- Each of an aircraft's two tail booms hangs under the wing in two clamps. This is the front one, and the same part must serve left and right.
- Datum: the boom's axis at the clamp's middle. y is forward, z up.
- Boom: thin aluminium tube, 22 mm outside. It slides in from behind and comes out for transport.
- Wing: flat underside at z 14.1. The only firm wood lies behind y -11, with M3 nuts at x ±18, y -20.
- A tapping screw, 2.9 x 9.5 mm, locks the boom lengthwise. It passes the tube's wall freely and bites in a nylon plug inside. Its hole is in the boom at y 0, on the outboard side, 34 degrees below horizontal.
- Load: the tail's 6 N m, held against the rear clamp 121 mm behind, gives 50 N up or down here.
- Dry weather, some oil.
- Six a year.

The boom wants its clamps far apart, but the wood for the screws lies 20 mm behind the front one. So the ring hangs at the front of a foot that reaches back to the nuts. The foot is 46 x 34 mm and 4.2 mm thick. A pull of 50 N bends it with 1 N m at the screws, about 9 MPa, which PA12 bears well.

This shape has no simple direction to mill, and six a year pay for no mould, so it is printed in nylon powder.

The ring is 14 mm long with a 3 mm wall and a 22.04 mm bore. A 1.2 mm slit below, with an M3 screw across two ears, grips the thin tube all round without denting it. A groove under the foot lets the boom pass.

Friction alone shouldn't hold the tail on, so a boss takes the lock screw. There is one on each side, which lets one part fit both booms.

CAD program (build123d, mm):

```python
"""Front boom clamp."""

from math import cos, radians, sin
from build123d import *

SIDES = (-1, 1)  # left, right
VENEER = 0.4
CLEAR = {2: 2.2, 2.5: 2.7, 3: 3.2, 4: 4.3, 6: 6.4}
SLIT = 1.2
DIHEDRAL = 2
BOOM_D = 22
BOOM_DROP = 14.5
BOOM_RING_W, BOOM_RINGS, BOOM_SCREWS_Y, BOOM_SCREW_X, BOOM_PINCH, BOOM_EAR = 14, (73, -48), (53, -48), 18, 17.5, 4.6
BOOM_FOOT = 4.6
LOCK_ANGLE = 45
LOCK_SEAT = 14.5
FIN_CANT = 13


def pin(d, start, end, mode=Mode.ADD):
    reach = Vector(end) - Vector(start)
    add(Solid.make_cylinder(d / 2, reach.length, Plane(start, z_dir=reach)), mode=mode)


def bore(d, start, end):
    pin(d, start, end, Mode.SUBTRACT)


def slab(x, y, z, mode=Mode.ADD):
    (x0, x1), (y0, y1), (z0, z1) = sorted(x), sorted(y), sorted(z)
    add(Solid.make_box(x1 - x0, y1 - y0, z1 - z0, Plane((x0, y0, z0))), mode=mode)


def patch(x, y, radius=0, mode=Mode.ADD):
    """A rectangle in a sketch, by its limits."""
    width, height = abs(x[1] - x[0]), abs(y[1] - y[0])
    with Locations((sum(x) / 2, sum(y) / 2)):
        if radius:
            RectangleRounded(width, height, radius, mode=mode)
        else:
            Rectangle(width, height, mode=mode)


def holes(d, places):
    with Locations(*places):
        Circle(d / 2, mode=Mode.SUBTRACT)


def about(middle, size):
    return middle - size / 2, middle + size / 2


LOCK_WAYS = [Vector(s * cos(radians(LOCK_ANGLE)), 0, -sin(radians(LOCK_ANGLE))) for s in SIDES]  # in the frame of the boom, which leans with its fin; the clamp fits either side, and its outer hole takes the screw
ring_y = BOOM_RINGS[0]
screw_y = BOOM_SCREWS_Y[0]
locks = True

foot, half = BOOM_DROP - BOOM_FOOT, BOOM_RING_W / 2
with BuildPart() as clamp:
    with BuildSketch(Plane.XZ):
        Circle(BOOM_D / 2 + 3)
        patch((-9, 9), (0, BOOM_DROP - VENEER))
        patch(about(0, 2 * BOOM_EAR), (-BOOM_PINCH - 5.5, 0), 1.5)
    extrude(amount=half, both=True)
    with BuildSketch(Plane.XY.offset(foot)):
        y = screw_y - ring_y
        patch(about(0, 2 * BOOM_SCREW_X + 10), (y - half, half), 4)
        holes(CLEAR[3], [(s * BOOM_SCREW_X, y) for s in SIDES])
    extrude(amount=BOOM_FOOT - VENEER)
    for s, out in zip(SIDES, LOCK_WAYS * locks):
        out = out.rotate(Axis.Y, s * (DIHEDRAL - FIN_CANT))
        pin(7, out * BOOM_D / 2, out * LOCK_SEAT)
        bore(3, (0, 0, 0), out * LOCK_SEAT)
    bore(BOOM_D + 0.04, (0, min(y, 0) - half, 0), (0, half, 0))
    slab(about(0, SLIT), (-half, half), (-30, 0), Mode.SUBTRACT)
    bore(CLEAR[3], (-BOOM_EAR, 0, -BOOM_PINCH), (BOOM_EAR, 0, -BOOM_PINCH))

result = clamp.part
```
